A robot thumb swings 60° on its palm mount, and this part is the flexible link between them. From the hinge axis, x runs toward the thumb and z to its back. Mount and thumb offer flat faces at z = −0.6, and covers clamp down to z = 0.9 over a recess 28.3 mm wide that reaches 10.65 mm to either side of the axis. Cross grooves 1.32 mm wide, 1.15 mm deep and 25.8 mm long lie at x = −3.4, 5 and 9. On the mount's side two clamp feet, 4.6 mm wide with round ends, stand through the recess at y = ±9.5 and run from x = −5.2 out past its end. Separate bearing noses take the tendon's thrust, so the link only locates the thumb and resists about 3 N of outward pull. It works in a dry room; 100 a year.

The strip has to bend often in one place and hold firmly everywhere else. Thermoplastic polyurethane, injection-moulded, gives a solid web in one piece with its keys.

It is 21 × 28 mm and 1.5 mm thick, which fills the clamped gap. At the axis it thins to a web 0.9 mm thick and 5.2 mm long. Bending through 60° strains that by 0.9 × 1.05 / (2 × 5.2) = 9 %; at full thickness it would be 15 %. The outward pull is small: 3 N over 28 × 0.9 mm is 0.12 MPa.

Three ribs, 1.4 mm wide and 1 mm high, press into the 1.32 mm grooves, so the pull does not rest on clamping friction alone. Two sit on the thumb's side. The mount's side has one, close to the web, because the clamp feet take the room behind it. Two notches 4.9 mm wide, open at the end, pass those feet with 0.15 mm a side.

The model, in build123d:

```python
"""Thumb ligament."""

from functools import cache
from build123d import *

CLAMP_Z = -0.6  # the face on which ligament and back cover lie
LIGAMENT_T, LIGAMENT_TAIL = 1.5, 10.5
LIGAMENT_BACK = CLAMP_Z + LIGAMENT_T
RIB_AT = (5, 9)
RIB_W = 1.4
RIB_H = 1
FIT = 0.15  # a side, round what is laid into a print
THUMB_LIGAMENT_W = 28
THUMB_WAIST = (5.2, 0.9)
THUMB_RIBS, CLAMP_FOOT = (-3.4, *RIB_AT), 4.6
MOUNT_CLAMP_SCREWS = [(-7.5, 9.5), (-7.5, -9.5)]
HIGH = (Align.CENTER, Align.CENTER, Align.MAX)


def rib_span(width):
    return width - 2.5


def ligament(width, waist, ribs, notches=()):
    """A polyurethane hinge strip, thinned to a web at the joint, with cross ribs that key it into two links. Moulded, not printed"""
    span, web = waist
    with BuildPart() as strip:
        with BuildSketch(Plane.XY.offset(CLAMP_Z)):
            RectangleRounded(2 * LIGAMENT_TAIL, width, 0.5)
        extrude(amount=LIGAMENT_T)
        with BuildSketch(Plane.XZ):
            with Locations((0, LIGAMENT_BACK - web - LIGAMENT_T)):
                RectangleRounded(span, 2 * LIGAMENT_T, 0.5)
        extrude(amount=width, both=True, mode=Mode.SUBTRACT)
        for cut in notches:
            add(cut, mode=Mode.SUBTRACT)
        with Locations(*[(x, 0, CLAMP_Z) for x in ribs]):
            Box(RIB_W, rib_span(width), RIB_H, align=HIGH)
    return strip.part


def clamp_feet(grow=0):
    """Under the thumb clamp's screws: they reach through notches in the ligament and bear on the mount."""
    with BuildPart() as feet:
        with BuildSketch():
            with Locations(*[(x - 3, y) for x, y in MOUNT_CLAMP_SCREWS]):
                SlotCenterToCenter(6, CLAMP_FOOT + 2 * grow)
        extrude(amount=3, both=True)
    return feet.solids()


@cache
def make_thumb_ligament():
    return ligament(THUMB_LIGAMENT_W, THUMB_WAIST, THUMB_RIBS, clamp_feet(FIT))


result = make_thumb_ligament()
```
